- Core of a folding crank grip. It hinges on the crank, and guides a sprung sleeve that covers and locks the hinge.
- Datum: hinge pin's axis, z = 0, rising toward the grip's end.
- Crank's tongue: 3 mm thick, 9.6 mm wide, reaching z 9, where its corners have a 1 mm chamfer; it rises from a round shank that ends at z -6. Hinge pin: 3 x 8 mm, free in the tongue.
- Must fold at least 90° both ways.
- Sleeve: 10 mm bore, which ends at z 14 when locked and must be stopped at z 41 when pulled. Beyond that its bore is 14 mm.
- Spring: 11.3 mm inside, 13.5 mm outside; it pushes the sleeve toward the crank with 13 to 31 N, from a seat at z 64.5.
- The grip's closed end is at z 75.5.
- The sleeve takes the cranking force. 10,000 a year.

This is a long pin with a head, so it is cold-headed from C10C wire; only the fork is sawn and the pin's hole drilled and reamed. Zinc protects it.

The shank is 9.9 mm, which slides in the 10 mm sleeve. At z 41 it steps up to 10.8 mm: the sleeve's bore stops there, while the spring still passes over it. The 13.6 mm head seats the spring, and enters the sleeve's 14 mm bore when the grip is pulled.

The fork's slot is 3.4 mm wide and ends 10 mm beyond the pin, so the tongue has 0.2 mm a side and 1 mm at its tip. In folding, the tongue's chamfered corners sweep 9.8 mm, which still clears the slot's end. The hole is 2.98 mm and grips the hinge pin.

The prongs reach 4.5 mm past the pin toward the crank. Their ends have a 1.5 mm chamfer; square ends would sweep about 6.5 mm and strike the crank's shank, which is 6 mm away.

The part in CadQuery (millimetres):

```python
"""Spindle. Forked at the hinge, which is its origin; the step stops the ferrule when the grip is pulled."""

import cadquery as cq

PLAY = 0.05
TIGHT = 0.02
ARM_AT = 106.5
ARM_T = 4
STUD_D = 10
STUD_COLLAR = (14, 3)
FORK_W = 3.4
TONGUE_TIP, FORK_L = 9, 10  # past the hinge pin
HINGE_PIN = 3
HINGE_UP = 21
PRONG = 4.5
PRONG_LEAD = 1.5
SPINDLE_L = 68
SPINDLE_HEAD = (13.6, 3.5)
SPINDLE_STEP = 10.8
FERRULE_WEB = 32
FERRULE_AT, HINGE_AT = ARM_AT + ARM_T + STUD_COLLAR[1], ARM_AT + ARM_T + HINGE_UP
LOCK_AT = FERRULE_AT + FERRULE_WEB
PULL = HINGE_AT + TONGUE_TIP - FERRULE_AT


def round_bar(d, z0, z1):
    """A boss or shank of diameter d from z0 up to z1."""
    return cq.Workplane("XY", origin=(0, 0, z0)).circle(d / 2).extrude(z1 - z0)


part = (
    round_bar(SPINDLE_HEAD[0], SPINDLE_L - SPINDLE_HEAD[1], SPINDLE_L)
    .union(round_bar(STUD_D - 2 * PLAY, -PRONG, SPINDLE_L))
    .faces("<Z").edges().chamfer(PRONG_LEAD)
    .faces(">Z").edges().chamfer(0.4)
    .union(round_bar(SPINDLE_STEP, LOCK_AT + PULL - HINGE_AT, SPINDLE_L))
)

fork = cq.Workplane("XY").box(STUD_D, FORK_W, 2 * FORK_L)
pin_hole = cq.Workplane("XZ").circle((HINGE_PIN - TIGHT) / 2).extrude(STUD_D / 2, both=True)

result = part.cut(fork).cut(pin_hole)
```
